A toothed roller that breaks up damp sand has an axle of square tube. At its undriven end the tube needs a round journal to run in a bearing.

Distances run outward from the tube's end face, along its axis:
- Tube: stainless, 30 × 30, wall 2.5.
- Hopper wall: from 33 to 35, with a 44 mm hole. The finished axle is pushed in from the driven end, this journal first, through an equal hole in the opposite wall.
- Bearing: flanged unit bolted outside the wall, bore 20, inner ring from 38 to 59.5, fixed to the journal by its own set screw.
- A cover's inner face stands at 82.5.

Speed is 200 rpm. The bearing carries up to 170 N across the axis, from teeth and weight; no torque passes this end. Sand and ammonia get everywhere.

Two go into each machine, 120 a year.

Stress hardly matters here. With 170 N at the bearing's middle, 49 mm out from the tube, the journal's root sees 8.3 N m, or 6 MPa. The neighbours set the diameters.

I turn it from 304 bar, which welds to the stainless tube and doesn't rust into the bearing. A spigot of 24.7 mm goes 30 mm into the tube's 25 mm square inside, so it centres the journal before welding. Next comes a 28 mm shoulder that bears on the tube's end. It is 2 mm under the tube's width, which leaves an edge for the weld, and it passes the 44 mm hole easily.

The shoulder ends at 32, short of the wall and of the bearing's ring, so at this end only the ring's set screw holds the axle endways. From there the journal is 20 mm and runs to 61, 1.5 mm past the ring. Chamfers of 0.5 mm lead it in.

The model, in CadQuery:

```python
"""Shredder journal."""

import cadquery as cq

LEAD_IN = 0.5
WELD_PLAY = 0.3
HALF = 250
SHAFT_D, STUB_D = 20, 25
AXLE_BOX = 30
AXLE_L = 380
AXLE_SPIGOT = 30
AXLE_SHOULDER = 222

SHREDDER_SHOULDER = (AXLE_BOX - 2, AXLE_SHOULDER - AXLE_L / 2)

spigot_d, spigot_l = STUB_D - WELD_PLAY, AXLE_SPIGOT
shoulder_d, shoulder_end = SHREDDER_SHOULDER
shaft_end = HALF + 1 - AXLE_L / 2

profile = [
    (0, -spigot_l),
    (spigot_d / 2 - LEAD_IN, -spigot_l),
    (spigot_d / 2, LEAD_IN - spigot_l),
    (spigot_d / 2, 0),
    (shoulder_d / 2, 0),
    (shoulder_d / 2, shoulder_end - LEAD_IN),
    (shoulder_d / 2 - LEAD_IN, shoulder_end),
    (SHAFT_D / 2, shoulder_end),
    (SHAFT_D / 2, shaft_end - LEAD_IN),
    (SHAFT_D / 2 - LEAD_IN, shaft_end),
    (0, shaft_end),
]

result = cq.Workplane("XZ").polyline(profile).close().revolve(360, (0, 0, 0), (0, 1, 0))
```
